Datum: the joint with the front part of a truck's roof rim; x to the rear, y from the midline, z down from the roof plate's underside, mm.

- Forms the sides and rear of the rim over the driver.
- The front rim is made to match it, and meets it at x = 0 on both sides.
- Two posts stand inside, with outer faces at y = ±572: one 60 square centred at x = 310, one from x = 160 to 300.
- Three cross bars, 8 thick and 60 deep, end at y = ±572; they are centred at x = 40, 146 and 360.
- The seat beneath reaches x = 560, from 210 on the near side to 390 on the far side.
- Two lamps on the near side use M5 screws; three of these fall here, at x = 33, 112 and 188, z = 61.
- Load: a 45 kg case falls 1.5 m on the roof, 660 J.
- 120 a year.

A falling case bends the rim downward, so the metal should stand on edge. A band 84 high and 8 thick has a second moment of 395,000 mm4. Laid flat, the same band has 3,600.

S355 is tough and welds well to posts and bars. The band is laser-cut flat and rolled in one piece, so no butt weld falls at a rear corner.

Its inner faces lie at y = ±572, right against posts and bars, for short fillet welds. The corners have an outer radius of 90. The rear is a wide arc of radius 1,900 whose inner face peaks at x = 612, which is 52 beyond the seat on the midline. Toward the corners the arc falls back, and the seat's far end sets the length of the sides: 390 out on the far side the inner face is at x = 571, 11 beyond the seat. Sides 40 shorter would still clear the seat by 12 on the midline, but there the inner face would be at x = 531 and leave 29 of the seat uncovered. The roof plate's designer is asked to lengthen the plate by the same 40 to the rear.

At 84 high the band takes the full depth of the cross bars and leaves 23 below the lamp screws. Those three holes are tapped M5 in the 8 mm wall. The one at x = 33 is only 0.5 from the front bar's face, so the bar's weld on that side ends 15 above the hole. Whether the finished roof stops the case is to be tested.

The part in FreeCAD (millimetres):

```python
"""Roof hoop. Here the joint is at x = 1150, the near side is -y, and z runs up from the band's lower edge, 84 below the roof plate."""

import math
import FreeCAD as App
import Part
from FreeCAD import Vector

NEAR = Vector(0, -1, 0)
REAR_R, REAR_ANGLE = 1900, 15  # the truck body's rear in plan; the hoop takes only the arc's radius and angle from here
ROOF_PLAN = dict(half=580, apex=1770, corner=90)  # the apex keeps the arc's inner face behind the seat's far end
ROOF_Z0 = 2050
ROOF_Z1 = 2134
ROOF_BAND_T = 8
ROOF_JOINT = 1150
ZONE_LAMP_X, ZONE_LAMP_Z, ZONE_LAMP_SCREWS = (1145, 1300), 2065, [(-38, 8), (38, 8)]

ZONE_LAMPS = [Vector(x, -ROOF_PLAN["half"], ZONE_LAMP_Z) for x in ZONE_LAMP_X]


def plan(inset, x0, half, apex, corner, rear=REAR_R, angle=REAR_ANGLE):
    """The outline from above, so far inside its outer face: from x0 on the near side round to x0 on the far side."""
    w, a = half - inset, math.radians(angle)
    # centres of the rear arc and of the two corners
    mid = Vector(apex - rear, 0, 0)
    cx = mid.x + (rear - corner - (half - corner) * math.sin(a)) / math.cos(a)
    near = Vector(cx, corner - half, 0)
    far = Vector(cx, half - corner, 0)

    def arc(centre, radius, start, end):
        points = [centre + Vector(math.cos(t), math.sin(t), 0) * radius
                  for t in (start, (start + end) / 2, end)]
        return Part.Arc(*points).toShape()

    arcs = [
        arc(near, corner - inset, -math.pi / 2, -a),
        arc(mid, rear - inset, -a, a),
        arc(far, corner - inset, a, math.pi / 2),
    ]
    ends = [Vector(x0, -w, 0)]
    for e in arcs:
        ends += [e.valueAt(e.FirstParameter), e.valueAt(e.LastParameter)]
    ends.append(Vector(x0, w, 0))
    lines = [Part.makeLine(ends[i], ends[i + 1]) for i in range(0, len(ends), 2)]
    return lines + arcs


def drill_into(shape, d, depth, places):
    """A hole under each screw's place."""
    return shape.cut([Part.makeCylinder(d / 2, 2 * depth, at + NEAR * depth, NEAR * -1) for at in places])


edges = plan(0, ROOF_JOINT, **ROOF_PLAN) + plan(ROOF_BAND_T, ROOF_JOINT, **ROOF_PLAN)
for y in (-ROOF_PLAN["half"], ROOF_PLAN["half"] - ROOF_BAND_T):
    edges.append(Part.makeLine(Vector(ROOF_JOINT, y, 0), Vector(ROOF_JOINT, y + ROOF_BAND_T, 0)))
band = Part.Face(Part.Wire(Part.sortEdges(edges)[0]))
hoop = band.extrude(Vector(0, 0, ROOF_Z1 - ROOF_Z0))

screws = [lamp + Vector(x, 0, z - ROOF_Z0) for lamp in ZONE_LAMPS for x, z in ZONE_LAMP_SCREWS]
result = drill_into(hoop, 5, ROOF_BAND_T + 1, screws[1:])
Part.show(result)
```
